A caulking gun's cartridge holder turns on the end of its frame, and this part keeps it there while letting a 7 mm push rod slide through the middle. The frame offers a 20 mm spigot, tapped M14 × 1.5 from its end face to a depth of 19 mm. On the spigot, flush with that face, lies a nylon washer of 20.5 × 35 × 1 mm, and the holder pulls on it with up to 2,000 N. A return spring, 9.5 mm inside and 11.5 mm outside, has to bear on this part 16 mm inside the face. The rod enters from that inner end at assembly. The cartridge's tail, 46 mm inside, passes over whatever stands in front. The holder must never be clamped tight. 100,000 a year.

The flange closes on the spigot's end face, so that tightening it cannot squeeze the holder. The spigot's thread starts right at that face and is only 12.4 to 12.7 mm inside, so a plain neck left at the 13.0 mm of the thread's blank would stop the flange up to 1.5 mm short. The neck, 1.5 mm long, is therefore turned to 12 mm. Its corner under the flange is rounded only 0.15 mm, so that it too clears the thread. This leaves 14.5 mm of thread engaged, and 1.4 mm of wall at the socket's corners. The flange is 35 mm across to back the whole nylon washer, which then carries 3.2 MPa at 2,000 N, and it passes inside the cartridge's tail. It is 3.5 mm thick in the middle and 2.5 mm at the rim; as a simple cantilever from the 12 mm neck it sees about 213 MPa, and C10C hardened by cold heading yields at about 400 MPa.

The shank is 16 mm long, so that its end is the spring's seat. A 7.3 mm bore guides the rod, and a countersunk mouth, 8.5 mm wide, leads the rod in without cutting into the spring's seat. The socket takes an 8 mm hexagon key, wide enough for the rod to pass.

Shank, flange and socket are formed in C10C by cold heading, which wastes little steel on so wide a flange. The neck is turned, the thread rolled, the bore drilled and the part zinc plated.

The model, in FreeCAD:

```python
"""Hollow screw. A flange screw that holds the cradle on the nose and guides the rod. Its head seats on the spigot at z = 0."""

import math

import FreeCAD as App
import Part
from FreeCAD import Vector

GUIDE_D = 7.3
SPIGOT_D = 20
SCREW_THREAD, SCREW_PITCH, SCREW_LENGTH = 14, 1.5, 16  # M14 x 1.5
SCREW_HEAD_D, SCREW_HEAD, SCREW_RIM, SOCKET_AF, SOCKET_DEEP, SCREW_MOUTH = 35, 3.5, 2.5, 8, 5, 8.5  # for an 8 mm hexagon key
SCREW_NECK, NECK_CORNER = 12, 0.15  # turned to pass the spigot's thread, 12.4 inside


def circles(shape, radius):
    """The circular edges of that radius."""
    return [e for e in shape.Edges if isinstance(e.Curve, Part.Circle) and abs(e.Curve.Radius - radius) < 1e-6]


thread = Part.makeCylinder(SCREW_THREAD / 2, SCREW_LENGTH - SCREW_PITCH, Vector(0, 0, -SCREW_LENGTH))
neck = Part.makeCylinder(SCREW_NECK / 2, SCREW_PITCH, Vector(0, 0, -SCREW_PITCH))
rim = Part.makeCylinder(SCREW_HEAD_D / 2, SCREW_RIM)
crown = Part.makeCone(SCREW_HEAD_D / 2, SPIGOT_D / 2, SCREW_HEAD - SCREW_RIM, Vector(0, 0, SCREW_RIM))
screw = thread.multiFuse([neck, rim, crown])

# the rim and the neck under the head rounded
screw = screw.makeFillet(0.2, circles(screw, SCREW_HEAD_D / 2))
under_head = [e for e in circles(screw, SCREW_NECK / 2) if abs(e.Curve.Center.z) < 1e-6]
screw = screw.makeFillet(NECK_CORNER, under_head)

socket_r = SOCKET_AF / 2 / math.cos(math.pi / 6)
corners = [Vector(socket_r * math.cos(math.radians(a)), socket_r * math.sin(math.radians(a)), SCREW_HEAD - SOCKET_DEEP)
           for a in range(0, 360, 60)]
socket = Part.Face(Part.makePolygon(corners + corners[:1])).extrude(Vector(0, 0, SOCKET_DEEP))

guide = Part.makeCylinder(GUIDE_D / 2, SCREW_LENGTH + SCREW_HEAD, Vector(0, 0, -SCREW_LENGTH))
mouth = Part.makeCone(SCREW_MOUTH / 2, 0, SCREW_MOUTH / 2, Vector(0, 0, -SCREW_LENGTH))  # 90 degrees

result = screw.cut(socket).cut(guide).cut(mouth)
Part.show(result)
```
